A benchtop concentrator spins samples dry in this heated vacuum chamber. Depths are in mm below the rim's top face, radii from the rotor axis, angles anticlockwise from the right.

- Rotor and tubes sweep radius 180, down to depth 88.5.
- Rim ring: bore radius 195, 16 M4 studs at radius 215 from 11.25°, O-ring 400 × 3.
- Bearing post: depth 93, spigot 66 across, four M4 at radius 46 from 45°.
- Barrier disc: depth 108, O-ring 75 × 3, six M5 at radius 50 from 30°.
- Depth 108, radius 172: four M5 pillars from 45°; M4 fittings at 255°, 290°, 335°; G1/4 port at 0°.
- Heater, 400 W: radii 66 to 148, 6 thick with sponge, plate at depth 108.
- Side ports: G1/8 at 137°, depths 19 and 73.

Strength factor 3 at full vacuum; 20 to 70 °C within 20 minutes, 80 °C at most; water and ethanol vapour. 300 a year.

Full vacuum, quick heating and several sealing faces all meet in this part. I sand cast it in aluminium A356, turn the seats and the bore, which has no draft, and coat it with PTFE against the vapour. At 300 a year a sand pattern is cheap.

The bore is 390 mm and 93 mm deep, which leaves 4.5 mm under the tubes. An 8 mm corner radius wipes clean. The wall grows from 6 to 8 mm towards the rim, which gives the outside its draft.

The floor is 9 mm over the heater and 15 mm where screws enter, so the 11 mm deep M5 holes stay blind and cannot leak. With a firmly held edge, 9 mm carries 0.75 × 0.101 × (195 / 9)² = 36 MPa. How firmly the wall holds it is uncertain, so the factor of 3 needs a proof test.

Both O-ring grooves are 2.3 mm deep and squeeze the cord by 23%.

The casting weighs about 6.5 kg: 6.5 × 900 × 50 / 400 = 731 s of heating, before losses.

The part in FreeCAD (millimetres):

```python
"""Chamber. The rotor axis is Z; heights are from the bench, with the rim's top face at z = 185."""

import FreeCAD as App
import Part
from FreeCAD import Vector
from math import cos, radians, sin, tan

DECK_Z = 193
PLATE = 2
UNDER_DECK = DECK_Z - PLATE
NOZZLE_AT = (172, 52)
MOUTH_R = 195
PORT_ANGLE = 137
GAUGE_Z = 166
VENT_Z = 112
BREAK_T = 6
RIM_R, STUD_R, RIM_TOP, RIM_Z, FLOOR_Z, RECESS_Z, PAD_Z = 224, 215, UNDER_DECK - BREAK_T, 177, 92, 83, 77
PAD_R = NOZZLE_AT[0]
WELL_R = 33
RIM_RING = 400
WELL_RING = 75
GROOVE = (4, 2.3)
G14, G18 = (13.16, 1.337), (9.73, 0.907)  # ISO 228 pipe threads
STUD_HOLE = 6.5
PITCH = {3: 0.5, 4: 0.7, 5: 0.8, 6: 1, 10: 1.5}
UP, DOWN = Vector(0, 0, 1), Vector(0, 0, -1)


def polar(r, angle):
    return r * cos(radians(angle)), r * sin(radians(angle))


def ring_of(r, count, start=0):
    return [polar(r, start + 360 * i / count) for i in range(count)]


RIM_STUDS, PILLARS, POST_SCREWS, MOUNT_SCREWS = ring_of(STUD_R, 16, 11.25), ring_of(PAD_R, 4, 45), ring_of(46, 4, 45), ring_of(50, 6, 30)
CUTOUT_AT = polar(PAD_R, 290)
PROBE_AT = polar(PAD_R, 255)
EARTH_AT = polar(PAD_R, 335)
CHAMBER_IN = [(MOUTH_R, RIM_TOP), (MOUTH_R, FLOOR_Z, 8), (WELL_R, FLOOR_Z), (WELL_R, PAD_Z)]
CHAMBER_OUT = [(58, PAD_Z), (62, RECESS_Z, 4), (152, RECESS_Z, 4), (156, PAD_Z), (190, PAD_Z), (201, PAD_Z + 11, 10), (203, RIM_Z, 4), (RIM_R, RIM_Z), (RIM_R, RIM_TOP)]


def outline(points):
    """A polygon; a third number rounds that corner."""
    corners = [Vector(p[0], 0, p[1]) for p in points]
    edges, ends = [], []
    for i, corner in enumerate(corners):
        start = end = corner
        if len(points[i]) == 3:
            r = points[i][2]
            before = (corners[i - 1] - corner).normalize()
            after = (corners[(i + 1) % len(corners)] - corner).normalize()
            half = before.getAngle(after) / 2
            start = corner + before * (r / tan(half))
            end = corner + after * (r / tan(half))
            middle = corner + (before + after).normalize() * (r / sin(half) - r)
            edges.append(Part.Arc(start, middle, end).toShape())
        ends.append((start, end))
    for i, (start, _) in enumerate(ends):
        edges.append(Part.LineSegment(ends[i - 1][1], start).toShape())
    return Part.Face(Part.Wire(Part.sortEdges(edges)[0]))


def turned(profile):
    return outline(profile).revolve(Vector(0, 0, 0), Vector(0, 0, 1), 360)


def ring_groove(bore, z):
    base = Vector(0, 0, z)
    outer = Part.makeCylinder(bore / 2 + GROOVE[0], GROOVE[1], base)
    return outer.cut(Part.makeCylinder(bore / 2, GROOVE[1], base))


def tapped(d, depth, at, direction):
    """The room of a blind tapped hole, which is drilled two pitches deeper."""
    thread = Part.makeCylinder(d / 2, depth, at, direction)
    drill = Part.makeCylinder((d - PITCH[d]) / 2, depth + 2 * PITCH[d], at, direction)
    return thread.fuse(drill).removeSplitter()


part = turned(CHAMBER_IN + CHAMBER_OUT)

cuts = [ring_groove(bore, z) for bore, z in ((RIM_RING, RIM_TOP - GROOVE[1]), (WELL_RING, PAD_Z))]
for x, y in RIM_STUDS:
    cuts.append(Part.makeCylinder(STUD_HOLE / 2, RIM_TOP + 1, Vector(x, y, 0)))
cuts.append(Part.makeCylinder(G14[0] / 2, RIM_TOP + 1, Vector(PAD_R, 0, 0)))
for z in (GAUGE_Z, VENT_Z):  # the vent blows in under the rotor
    cuts.append(Part.makeCylinder(G18[0] / 2, 20, Vector(*polar(MOUTH_R - 10, PORT_ANGLE), z), Vector(*polar(1, PORT_ANGLE), 0)))
for x, y in POST_SCREWS:
    cuts.append(tapped(4, 8.5, Vector(x, y, FLOOR_Z), DOWN))
for x, y in (CUTOUT_AT, PROBE_AT, EARTH_AT):
    cuts.append(tapped(4, 8.5, Vector(x, y, PAD_Z), UP))
for x, y in PILLARS + MOUNT_SCREWS:
    cuts.append(tapped(5, 9.5, Vector(x, y, PAD_Z), UP))

result = part.cut(cuts).removeSplitter()
Part.show(result)
```
